- Carries the pull of an air cylinder, inside a clamp's hollow body, to a jaw that slides outside it.
- Datum: the underside of the jaw's plate. The cylinder's axis is 87 mm below it and parallel to the jaw's travel.
- Two M10 screws come down through the plate and reach 16 mm below it, 26 mm apart along the travel.
- An M12 rod or screw lies on the cylinder's axis and needs 50 mm of grip between its seats.
- The tongue passes through a slot in the body, 87 mm long and 28 mm wide, and moves 25 mm in it.
- Pull: 2.4 kN in normal use, 3.3 kN at full air pressure.
- 120 a year.

The pull acts 87 mm below the plate, so the tongue is a short lever: 3.3 kN × 87 mm = 287 N m. I put its width along the pull. A 50 x 25 mm S235 flat is bent with about 31 MPa at the tapped holes. The wide foot also helps the screws: the outer one, 38 mm from the far edge, takes about 6.9 kN.

In the slot, 25 mm of thickness leaves 1.5 mm on each side, and the 50 mm width leaves 6 mm at each end of the travel.

The bar is sawn to 105 mm, which leaves 18 mm below the cylinder's axis. The cross hole is 13.5 mm for the M12 rod, so a small error in height does not force the cylinder sideways. The M10 threads are 19 mm deep. Tumbling and zinc plating finish it.

The model, in CadQuery:

```python
"""Drive tongue. Reaches from a jaw's plate into the body, to the cylinder's axis."""

import cadquery as cq

PITCH = {3: 0.5, 4: 0.7, 5: 0.8, 6: 1, 8: 1.25, 10: 1.5, 12: 1.75, 16: 2, 20: 2.5}
CLEAR = {3: 3.4, 4: 4.5, 5: 5.5, 6: 6.6, 8: 9, 10: 11, 12: 13.5, 16: 17.5, 20: 22}
BODY = 120
BODY_L = 420
JAW_GUIDE = dict(length=BODY_L, width=15, height=15, waist=11, hole=4.5, head=7.5, sink=5.3, top=28, gap=4.3,
                 block=(61.4, 39.4, 34), holes=(26, 26), screw=4, deep=5, count=7)
JAW_SEAT_DEEP = 1
JAW_Z = BODY / 2 - JAW_SEAT_DEEP + JAW_GUIDE["top"]
TONGUE_W = 50
TONGUE_T = 25
TONGUE_L = 105
TONGUE_SCREWS = 26


def two(pitch):
    return [(-pitch / 2, 0), (pitch / 2, 0)]


def blind_thread(part, points, d, depth):
    """A tapped hole, with its core drilled three pitches deeper."""
    top = cq.Workplane("XY").pushPoints(points)
    thread = top.circle(d / 2).extrude(-depth)
    core = top.circle(round(d - PITCH[d], 1) / 2).extrude(-(depth + 3 * PITCH[d]))
    return part.cut(thread).cut(core)


tongue = cq.Workplane("XY").rect(TONGUE_W, TONGUE_T).extrude(-TONGUE_L)
tongue = blind_thread(tongue, two(TONGUE_SCREWS), 10, 19)
tongue = (
    tongue.faces(">X")
    .workplane(origin=(TONGUE_W / 2, 0, -JAW_Z))
    .hole(CLEAR[12])
)

result = tongue
```
